- Covers the pivot screw in a round aluminium cap on the side of a ball launcher's head.
- The cap's recess, measured from its outer rim:
  - mouth 43.4 mm across, 9 mm deep
  - then a groove 44.4 mm across and 2.65 mm wide
  - then a ledge at 11.65 mm depth, where the bore narrows to 41 mm
  - the screw's head begins 13.3 mm down, in the centre
- It comes off by hand, without a tool, when the pivot needs tightening, and goes back many times.
- It must stay in while the cap swings from side to side, about once a second.
- In sight; indoors.
- One per machine, 3,000 machines a year.

Removal by hand rules out screws, and the groove offers itself for a snap fit. Moulded ABS is springy enough and looks finished from the tool.

Four tabs hang from the disc, with beads 44.08 mm across. Passing the 43.4 mm mouth, each bends inward by 0.34 mm. A tab is about 1.2 mm thick and 8.2 mm long to its bead, so the strain is 1.5 × 1.2 × 0.34 / 8.2² = 0.9%, which ABS stands repeatedly. A closed skirt would have to shrink all round and would go in hard.

The tabs' feet stand on the ledge, so the lid can't be pushed in too far, and the beads rest behind the mouth. The skirt below the disc is 43.0 mm across and fits inside the rim with 0.2 mm all round; the tabs widen to 43.2 mm just above their beads, which leaves 0.1 mm there. A notch 8 mm wide at the edge takes a fingernail. The insides of the windows between the tabs lean 3°, so the mould's halves can slide shut there.

CAD program (CadQuery, mm):

```python
"""Pivot lid. Four sprung tabs: about 20 N to press it in and 40 N to draw it out."""

import math
import cadquery as cq

SHUT_OFF = 3
CAP_MOUTH = 43.4
CAP_LAND = 9
CAP_GROOVE = (44.4, 2.65)
LID_BEAD = (22.04, -10.2)
LID_TABS, LID_TAB, LID_SKIRT, LID_NOTCH = 4, 16.5, 2, 1.1  # a tab's width at its tip is in degrees


def polar(r, angle):
    return r * math.cos(math.radians(angle)), r * math.sin(math.radians(angle))


def lid_windows():
    """What lies between the lid's tabs, and on +x the notch for a fingernail, which is fitted downward."""
    pitch, r = 360 / LID_TABS, CAP_MOUTH / 2
    half = (pitch - LID_TAB) / 2
    bottom = -CAP_LAND - CAP_GROOVE[1] - 1
    window = (
        cq.Workplane("XY", origin=(0, 0, bottom))
        .polyline([polar(r - 8, -half), polar(r + 8, -half), polar(r + 8, half), polar(r - 8, half)])
        .close()
        .extrude(-LID_SKIRT - bottom, taper=SHUT_OFF)
    )
    notch = (
        cq.Workplane("XY", origin=(0, 0, -LID_SKIRT - 1))
        .center(r - 0.5, 0)
        .rect(5, 8)
        .extrude(LID_NOTCH + LID_SKIRT + 1, taper=SHUT_OFF)
    )
    return [window.rotate((0, 0, 0), (0, 0, 1), k * pitch) for k in range(LID_TABS)] + [notch]


r, foot = CAP_MOUTH / 2 - 0.1, -CAP_LAND - CAP_GROOVE[1]
profile = (
    cq.Sketch()
    .polygon([
        (0, 3.2), (9, 2.8), (11, 1.6), (15, 1.6), (16, 2.6), (r - 0.15, 2.6), (r, -CAP_LAND),
        (LID_BEAD[0] - 0.01, -CAP_LAND - 0.55), LID_BEAD, (r - 0.1, foot),
        (r - 1.15, foot), (r - 1.35, 0.6), (16, 0.6), (15, -0.4), (10, -0.4), (8, 0.8), (0, 1.1), (0, 3.2),
    ])
    .vertices(cq.selectors.NearestToPointSelector((9, 2.8, 0)))
    .fillet(4)
    .reset()
    .vertices(cq.selectors.NearestToPointSelector((r - 0.15, 2.6, 0)))
    .fillet(1.5)
    .reset()
)
lid = cq.Workplane("XZ").placeSketch(profile).revolve(360, (0, 0, 0), (0, 1, 0))
for window in lid_windows():
    lid = lid.cut(window)

result = lid
```
